This part joins a prosthetic foot's upright leaf spring to the steel coupling above it.

Put the datum at the centre of the coupling's flat underside, x to the rear, z up. The coupling is 36 mm across. Two round bosses, 11.9 mm in diameter and 6 mm long, stand down from it at 11 mm to each side; each has an M6 thread for a 55 mm socket-head screw from below. The leaf is 45 mm wide. Its front face lies at x = 10 mm and its top at z = -11.5 mm. Two M8 bolts come through it from behind at z = -21.5 and -46.5 mm.

At the end of each step 1500 N acts 116 mm ahead of the datum; at heel strike the load reverses the bending. Rain and sweat get in. 500 a year.

The toe load tries to peel the leaf's top away from the adapter: 1500 N x 126 mm = 189 N m at the leaf's face. The adapter therefore reaches down to z = -60.5 mm. The leaf then levers on its lower edge, about 36 mm under the top bolt, which pulls with at most 5.3 kN.

It is 7075, hard anodised, turned at the flange and milled to its side profile. The body is 37 mm wide and about 19 mm thick at the lower bolt. That holds a 13 mm M8 thread in a blind hole, so the front stays closed.

The flange spreads to 48 mm fore and aft to support the whole coupling. Two 12 mm seats, 6.5 mm deep, take the bosses and carry twist, so that the screws only pull. Their 6.6 mm holes pass 3.7 mm beside the bolt holes. The screw heads are sunk 6 mm into the bottom.

CAD program (build123d, mm):

```python
"""Foot adapter. The origin lies 16 mm under the brief's datum; FOOT_SEAT_Z is its height above the sole, and FOOT_BOLTS are the bolts' heights."""

import math
from collections import namedtuple
from build123d import *

def tan(degrees):
    return math.tan(math.radians(degrees))


Drilling = namedtuple("Drilling", "at along d depth tap tap_depth sink point cone", defaults=(0, 0, 0, 118, 90))
SIDES = (-1, 1)
PITCH = {1.6: 0.35, 2: 0.4, 2.5: 0.45, 3: 0.5, 4: 0.7, 5: 0.8, 6: 1, 8: 1.25}
TAP_DRILL = {2: 1.6, 2.5: 2.05, 3: 2.5, 4: 3.3, 5: 4.2, 6: 5, 8: 6.8}
LEAD_IN = 0.5
FOOT_SEAT_Z = 139.5
UPRIGHT_X = 10
FOOT_BOLTS = (134, 109)
FOOT_FLANGE_R = 24
FOOT_HALF = 18.5
FLANGE_TOP, ADAPTER_BOTTOM = 16, -44.5  # from the origin
BOSS_Y = 11
BOSS_D = 12
BOSS_L = 6
PYRAMID_SCREW_SUNK = 6
ADAPTER_SIDE = ((-FOOT_FLANGE_R, FLANGE_TOP), (-FOOT_FLANGE_R, 9.5, 2), (-15, 1.5, 10), (-9, -27.5, 40), (-10, ADAPTER_BOTTOM, 3), (UPRIGHT_X, ADAPTER_BOTTOM, 3), (UPRIGHT_X, 8.5, 4), (FOOT_FLANGE_R, 8.5), (FOOT_FLANGE_R, FLANGE_TOP))


def outline(corners):
    """A face through the corners, with their arcs and fillets."""
    corners = [(*c, 0, 0)[:4] for c in corners]
    with BuildSketch() as sketch:
        with BuildLine():
            for a, b in zip(corners[-1:] + corners, corners):
                if b[3]:
                    RadiusArc(a[:2], b[:2], b[3])
                else:
                    Line(a[:2], b[:2])
        make_face()
        for u, v, radius, _ in corners:
            if radius:
                fillet(sketch.vertices().sort_by_distance((u, v, 0))[0], radius)
    return sketch.sketch


def turn(profile):
    revolve(Plane.XZ * outline(profile), Axis.Z)


def across(corners, plane=Plane.XZ, mode=Mode.SUBTRACT, half=150):
    extrude(plane * outline(corners), amount=half, both=True, mode=mode)


def facing(at, way):
    """A place whose z points the given way."""
    return Plane(at, z_dir=way, x_dir=(0, 0, 1) if abs(Vector(way).normalized().Z) < 0.9 else (1, 0, 0)).location


def tapped(at, along, size, thread, depth=None):
    return Drilling(at, along, TAP_DRILL[size], depth or thread + 2.5 * PITCH[size], size, thread)


def drill(holes):
    """Drilled holes with their points, threads (at the major diameter) and countersinks."""
    for hole in holes:
        r, mouth = hole.d / 2, max(hole.tap, hole.d) / 2
        profile = [(0, 0), (hole.sink / 2, 0), (mouth, (hole.sink / 2 - mouth) / tan(hole.cone / 2))] if hole.sink else [(0, 0), (mouth, 0)]
        profile += [(mouth, hole.tap_depth), (r, hole.tap_depth)] if hole.tap else []
        profile += [(r, hole.depth), (0, hole.depth + r / tan(hole.point / 2))]
        add(facing(hole.at, hole.along) * Solid.revolve((Plane.XZ * outline(profile)).face(), 360, Axis.Z), mode=Mode.SUBTRACT)


def ring(bore, outside, start, end, inner=0, outer=0):
    """Profile of a plain ring, with chamfers at its inner and outer edges."""
    a, b = bore / 2, outside / 2
    profile = ((a + inner, start), (b - outer, start), (b, start + outer), (b, end - outer), (b - outer, end), (a + inner, end), (a, end - inner), (a, start + inner))
    return tuple(dict.fromkeys(profile))


BOSSES = [(0, side * BOSS_Y) for side in SIDES]
FOOT_ADAPTER = ring(0, 2 * FOOT_FLANGE_R, ADAPTER_BOTTOM, FLANGE_TOP)
FOOT_BOLT_HOLES = [tapped((UPRIGHT_X, 0, z - FOOT_SEAT_Z), (-1, 0, 0), 8, 13, 15.2) for z in FOOT_BOLTS]
BOSS_SEATS = [Drilling((x, y, FLANGE_TOP), (0, 0, -1), BOSS_D, BOSS_L + 0.5, sink=BOSS_D + 2 * LEAD_IN, point=180) for x, y in BOSSES]
PYRAMID_SCREW_HOLES = [Drilling((x, y, FLANGE_TOP), (0, 0, -1), 6.6, FLANGE_TOP - ADAPTER_BOTTOM - PYRAMID_SCREW_SUNK + 1) for x, y in BOSSES]
PYRAMID_SCREW_SEATS = [Drilling((x, y, ADAPTER_BOTTOM), (0, 0, 1), 11, PYRAMID_SCREW_SUNK, point=180) for x, y in BOSSES]

with BuildPart() as adapter:
    turn(FOOT_ADAPTER)
    across(ADAPTER_SIDE, mode=Mode.INTERSECT, half=FOOT_HALF)
    drill(FOOT_BOLT_HOLES + BOSS_SEATS + PYRAMID_SCREW_HOLES + PYRAMID_SCREW_SEATS)

result = adapter.part
```
